A cast lid closes the cable elbow of a motor that works in oily coolant splash, and the joint has to stay tight when warm. Origin at the middle of the seat, x across, y up the slope, mm.

- Elbow: flat milled rim, eight-sided, about 42 × 60 outside and 3 wide along the sides. At x = ±13.5 and beyond, a rib on each side carries an M3 thread at x = ±17.2, y = 0.
- Lid: flat milled face of nearly the same outline, hollow over a width of 23.4. Two lands, 6 wide, run outward from x = ±16.2 and hold the faces 0.75 apart. Its clearance holes are 3.4.
- The outer edges of both castings are rough and may not carry the seal.
- The lid comes off for wiring.
- 5,000 a year

The gap is fixed at 0.75 mm by metal, so a 1 mm sheet is squeezed by a quarter whatever the screws do. FKM stands oil and heat. A steel-rule die cuts the shape in one stroke and is cheap enough for 5,000 a year.

The outline follows the rim but stays inside its cast edge, at 40.4 × 57.1 mm, and still bears about 2 mm wide along the elbow's sides. At each screw a notch goes in to x = 15.5, level with the inner edge of the clearance hole, and leaves 0.3 mm beside the land. The screws and lands are then outside the seal and need none of their own. The notch's inner corners are rounded by only 0.8 mm, which leaves 0.29 mm at the land's square corners. A 1.5 mm radius would leave only 0.06 mm there, less than a die-cut edge holds, so rubber could get under the land and keep the metal apart.

The opening is a plain 24 × 46 mm rectangle with rounded corners. This leaves 3.5 mm of rubber behind the notches, so the ring holds together when it is lifted off.

CAD program (CadQuery, mm):

```python
"""Lid gasket."""

from math import sqrt
import cadquery as cq

CLEARANCE = {2.5: 2.9, 3: 3.4, 4: 4.5, 5: 5.5}
GASKET_T = 1
LID_LAND_W = 6
TOWER = 43
TOWER_CORNER = 9
TOWER_R = 2
LID_SCREW_X = 17.2
LID_GASKET_T = GASKET_T
LID_GASKET_INSET = 1.3  # the gasket lies on milled metal alone, clear of the lid's cast edge


def plate(corners, thickness):
    """A plate with a closed outline; a third number rounds that corner."""
    body = cq.Workplane("XY").polyline([corner[:2] for corner in corners]).close().extrude(thickness)
    for radius in sorted({corner[2] for corner in corners if len(corner) == 3}):
        places = [cq.Vector(*corner[:2], thickness / 2) for corner in corners if corner[2:] == (radius,)]
        body = (
            body.edges("|Z")
            .filter(lambda e: any((e.Center() - place).Length < 1e-6 for place in places))
            .fillet(radius)
        )
    return body


def mirrored(corners):
    """The corners of an outline that is symmetric about its second axis, from those of its right half."""
    return corners + [(-x, *rest) for x, *rest in corners[::-1]]


def flipped(corners):
    """The same for an outline that is symmetric about its first axis, from its upper half."""
    return [(x, -y, *rest) for x, y, *rest in corners[::-1]] + corners


def octagon(across, corner, radius, stretch=1):
    a, b = across / 2, across / 2 - corner
    return [(x, y * stretch, radius) for x, y in ((a, -b), (a, b), (b, a), (-b, a), (-a, b), (-a, -b), (-b, -a), (b, -a))]


LID_GASKET_SIDE = octagon(TOWER - 2 * LID_GASKET_INSET, TOWER_CORNER - LID_GASKET_INSET / 2, TOWER_R, sqrt(2))[1:3]
LID_GASKET_NOTCH = [(LID_SCREW_X - CLEARANCE[3] / 2, LID_LAND_W / 2 + 0.3, 0.8), (TOWER / 2 - LID_GASKET_INSET, LID_LAND_W / 2 + 0.3, 0.5)]  # 0.8 clears the land's square corners
LID_GASKET_OUTLINE = mirrored(flipped(LID_GASKET_NOTCH + LID_GASKET_SIDE))
LID_GASKET_OPENING = [(x, y, 2) for x, y in ((12, -23), (12, 23), (-12, 23), (-12, -23))]

gasket = plate(LID_GASKET_OUTLINE, LID_GASKET_T).cut(plate(LID_GASKET_OPENING, LID_GASKET_T))

result = gasket
```
